Inside a round pressure housing, an equipment tray runs lengthwise. A bulkhead closes each end of it: the rear one fixes the tray to the housing's flange, and the front one steadies it and carries a camera bracket. One part should serve both ends.

- Tube: 101.6 mm bore; the bulkhead slides through it.
- Flange: a flat ring of 82 mm bore, with four M3 threads on a 90 mm circle, at 45° to the upright.
- Tray: 94 mm wide and 8 mm thick, its mid-plane 12 mm above the tube's axis; M3 threads in its end, 30 mm left and right.
- Cables pass above and below the tray, some with plugs on.
- With the housing open, a loaded tray of 3 kg hangs from the rear bulkhead alone.
- It should lead heat from tray to flange. Dry air.
- 80 a year.

A flat part that must carry heat and a hanging tray suits 6 mm 6061 plate, laser-cut, with its holes drilled in a jig. I leave it bare, because an oxide layer would only hinder the heat.

The disc is 100 mm across, so it slides in the 101.6 mm bore with 0.8 mm all round and keeps the tray's free end centred. A rim 10 mm wide takes the four flange screws.

Across it runs one bar, 12 mm high, centred on the tray's mid-plane. It covers the tray's 8 mm edge with 2 mm to spare on each side and takes the two tray screws. All the rest inside the 80 mm circle is open to cables, in a smaller window above the bar and a larger one below. The laser leaves sharp edges and a burr that can cut a cable's insulation, so both windows are chamfered by 0.5 mm on both faces. That costs no contact: the bar keeps 11 mm of flat for the tray's 8 mm, and the rim's chamfer ends at 81 mm across, inside the flange's 82 mm bore. Fillets of 3.5 mm join bar and rim, where the hanging tray's moment of about 3 x 9.81 x 0.125 = 3.7 N m passes over.

The part in FreeCAD (millimetres):

```python
"""Bulkhead. The rear one carries the tray, and leads a part of its heat to the flange.

It lies flat here: z is the tube's axis and y is up, so TRAY_Z, the height of the tray's underside, is measured along y.
"""

import math
import FreeCAD as App
import Part
from FreeCAD import Vector

CLEAR = {2: 2.4, 2.5: 2.9, 3: 3.4, 4: 4.5, 5: 5.5, 6: 6.6}
BULKHEAD_D, BULKHEAD_BORE, BULKHEAD_PCD, BULKHEAD_T = 100, 80, 90, 6
TRAY_T = 8
TRAY_Z = 8
TRAY_SCREW_X = 30
SIDES = (-1, 1)


def polar(r, angle):
    return r * math.cos(math.radians(angle)), r * math.sin(math.radians(angle))


def circle_of(r, count, z, start=0):
    return [Vector(*polar(r, start + 360 * k / count), z) for k in range(count)]


def drilled(shape, places, d, depth):
    return shape.cut([Part.makeCylinder(d / 2, depth, place, Vector(0, 0, -1)) for place in places])


TRAY_MID = TRAY_Z + TRAY_T / 2


def opening(side):
    """The part of the bore above (1) or below (-1) the bar that holds the tray."""
    r = BULKHEAD_BORE / 2
    y = TRAY_MID + side * 6
    x = math.sqrt(r**2 - y**2)
    left, right = Vector(-x, y, 0), Vector(x, y, 0)
    arc = Part.Arc(right, Vector(0, side * r, 0), left).toShape()
    chord = Part.LineSegment(left, right).toShape()
    solid = Part.Face(Part.Wire([arc, chord])).extrude(Vector(0, 0, BULKHEAD_T))
    corners = [e for e in solid.Edges if e.BoundBox.ZLength > BULKHEAD_T / 2]
    return solid.makeFillet(3.5, corners)


bulkhead = Part.makeCylinder(BULKHEAD_D / 2, BULKHEAD_T)
bulkhead = bulkhead.cut([opening(s) for s in SIDES])
rims = [
    e for e in bulkhead.Edges
    if e.BoundBox.ZLength < 0.01 and e.BoundBox.XLength < (BULKHEAD_D + BULKHEAD_BORE) / 2
]
bulkhead = bulkhead.makeChamfer(0.5, rims)  # both windows, so that they don't cut the cables
bulkhead = drilled(
    bulkhead,
    circle_of(BULKHEAD_PCD / 2, 4, BULKHEAD_T, 45) + [Vector(s * TRAY_SCREW_X, TRAY_MID, BULKHEAD_T) for s in SIDES],
    CLEAR[3],
    BULKHEAD_T,
)

result = bulkhead
Part.show(result)
```
